Filtered air enters an aspirator's stand through its top, a 2 mm steel sheet with a 13.5 mm hole, and this part joins the hose fitting above to the tube below. Taking the sheet's upper face as zero, a G1/4 nut 5 mm high bears on the sheet from below, and a PTFE tube of 8 mm bore comes up from underneath, held by a clamp 7 mm wide that lies 11 to 18 mm down. Above, a hose nozzle with 12 mm of G1/4 male thread screws in and seals by its flat end on an O-ring 8 x 1.5; users pull its hose off with up to about 50 N, at worst sideways, 57 mm above the sheet. The clear bore must be at least 4 mm, the stand is wiped with ethanol but never steamed, and the yearly need is 3,000.

Three joints lie on one axis: a socket on top, a threaded shank through the sheet and a barbed nipple below.

The nozzle's end lands on an 8 mm rim in the socket. Round the rim is a groove 1.2 mm deep, which squeezes the 1.5 mm O-ring by 20%. The socket's mouth stays 0.3 mm short of the nozzle's shoulder, so the end always lands first.

The shank reaches 9 mm down: 2 mm of sheet, 5 mm of nut and 2 mm to spare. An 18 mm hexagon rests on the sheet and takes a spanner. On the nipple, two 8.8 mm barbs grip the tube, and the plain length above them takes the clamp.

A sideways 50 N, 57 mm above the sheet, gives 50 × 57 / 140 mm³ = 20 MPa at the root of the shank's thread, so unfilled PP is enough, and it bears ethanol.

It is injection moulded. The hexagon holds the part while the socket's core unscrews, and two slides form the outer thread and nipple. The bore narrows downward from 5.6 to 4.5 mm for its pin.

The part in build123d (millimetres):

```python
"""Feed-through."""

from math import radians, tan
from build123d import *

DRAFT = 1                                                   # degrees, on moulded walls
LEAN = tan(radians(DRAFT))
CUT = Mode.SUBTRACT
G14 = (13.16, 1.337)
G14_R = G14[0] / 2
G14_L = 12
HEX = 18
SEAT_H = 1.2
RIM_D, RIM_BORE, SOCKET_GROOVE = 8, 5.6, 11.6               # groove of an O-ring 8 x 1.5, inside the thread's root
BARB_8 = 8.8
FEED_H, FEED_HEX, FEED_PORT, FEED_SHANK, FEED_TAIL = 19, 7.5, 19.3, 9, 23
NIPPLE_D = 8.3


def turned(*points, mode=Mode.ADD):
    """Revolves the outline (radius, height) about Z; a third number rounds that corner."""
    with BuildSketch(Plane.XZ) as outline:
        Polygon(*[p[:2] for p in points], align=None)
        for p in points:
            if len(p) > 2:
                fillet(outline.vertices().sort_by_distance((p[0], p[1], 0))[0], p[2])
    return revolve(outline.sketch, Axis.Z, mode=mode)


def drafted(d, z0, z1, mode=Mode.ADD):
    """A round post or hole about Z that is d across at z0 and narrows toward z1."""
    return turned((0, z0), (d / 2, z0), (d / 2 - LEAN * abs(z1 - z0), z1), (0, z1), mode=mode)


def hexagon(z0, z1):
    with BuildSketch(Plane.XY.offset(z0)) as flats:
        RegularPolygon(HEX / 2, 6, major_radius=False)
        fillet(flats.vertices(), 1)
    extrude(flats.sketch, z1 - z0, taper=DRAFT)


def socket(floor, mouth):
    """A G1/4 socket: the nozzle lands on a rim at floor, and squeezes the O-ring round it."""
    turned((0, floor), (RIM_D / 2, floor), (RIM_D / 2, floor - SEAT_H), (SOCKET_GROOVE / 2, floor - SEAT_H), (SOCKET_GROOVE / 2, floor - 0.4),
           (G14_R, floor - 0.4), (G14_R, mouth), (0, mouth), mode=CUT)


def nipple(tip, shoulder):
    """The outline of a barbed nipple for the PTFE tube, pointing down"""
    root, crest = NIPPLE_D / 2, BARB_8 / 2
    return [(0, tip), (root - 0.4, tip), (crest, tip + 2.5), (root - 0.1, tip + 2.5), (crest, tip + 5), (root, tip + 5), (root, shoulder)]


with BuildPart() as feed:
    turned(*nipple(-FEED_TAIL, -FEED_SHANK), (G14_R, -FEED_SHANK), (G14_R, 0), (HEX / 2 - 0.2, 0), (HEX / 2 - 0.4, FEED_H, 0.5), (0, FEED_H))
    hexagon(0, FEED_HEX)
    socket(FEED_PORT - G14_L, FEED_H)
    drafted(RIM_BORE, FEED_PORT - G14_L, -FEED_TAIL, CUT)

result = feed.part
```
